A cable bundle leaves the middle of a robot's turntable and passes on to the swinging arm. Between the two it must be held at a fixed height, so that it bends where planned.

Datum: centre of a machined round pad on the turntable, Z up.

- Pad: 64 mm across, in iron that can be tapped for M6, 12 mm deep.
- Cable clamp for a 20 mm bundle, bolted on from the +X side. Its M6 screw enters at X = 32, Y = -25, Z = 220 mm, and there is no room to hold a nut.
- The arm's motion and a careless hand may pull the bundle with 100 N in any direction.
- Dry and dusty; turns with the robot.
- 600 a year.

A pull of 100 N at 220 mm puts 22 N m on the foot. A strip 70 mm wide and 6 mm thick has a section modulus of 420 mm³, so it sees about 52 MPa in its weak direction, and at most 65 across the foot's two holes. S235 is enough.

One laser-cut strip, bent once, makes both foot and upright. The upright's front face stands at X = 32 mm, where the clamp bears, and its top ends 14 mm above the clamp's screw. The 70 mm width also puts metal behind that screw, 25 mm off centre.

At 6 mm the sheet holds a full M6 thread, one diameter deep, so the clamp needs no nut. Two 6.6 mm holes in the foot, 32 mm apart, take M6 screws into the pad. The stand is tumbled and zinc-plated.

CAD program (OpenSCAD, mm):

```openscad
// Arm stand.

$fn = 96;

THREAD = 6;
CLEARANCE = 6.6;  // ISO 273
STAND_THICK = 6;
STAND_WIDE = 70;
STAND_HOLES = [[0, -16], [0, 16]];
reach = 32;
height = 220;
eps = 0.5;

function arc(centre, r, from, to, steps = $fn / 4) =
    [for (i = [0:steps]) let (a = from + (to - from) * i / steps) centre + r * [cos(a), sin(a)]];

// Sheet bent up at x = reach, with an inner radius of one thickness; its width is centred on y = 0.
module bent_strip(start, reach, top, thick, width) {
    bend = [reach - 2 * thick, 2 * thick];
    rotate([90, 0, 0])
        linear_extrude(width, center = true)
            polygon(concat(
                [[start, 0]],
                arc(bend, 2 * thick, -90, 0),
                [[reach, top], [reach - thick, top]],
                arc(bend, thick, 0, -90),
                [[start, thick]]
            ));
}

module stand_cuts() {
    for (hole = STAND_HOLES)
        translate([hole[0], hole[1], -eps])
            cylinder(d = CLEARANCE, h = STAND_THICK + 2 * eps);

    // the tapped hole of the stand screw
    translate([reach - STAND_THICK - eps, 10 - STAND_WIDE / 2, height])
        rotate([0, 90, 0])
            cylinder(d = THREAD, h = STAND_THICK + 2 * eps);
}

difference() {
    bent_strip(-14, reach, height + 14, STAND_THICK, STAND_WIDE);
    stand_cuts();
}
```
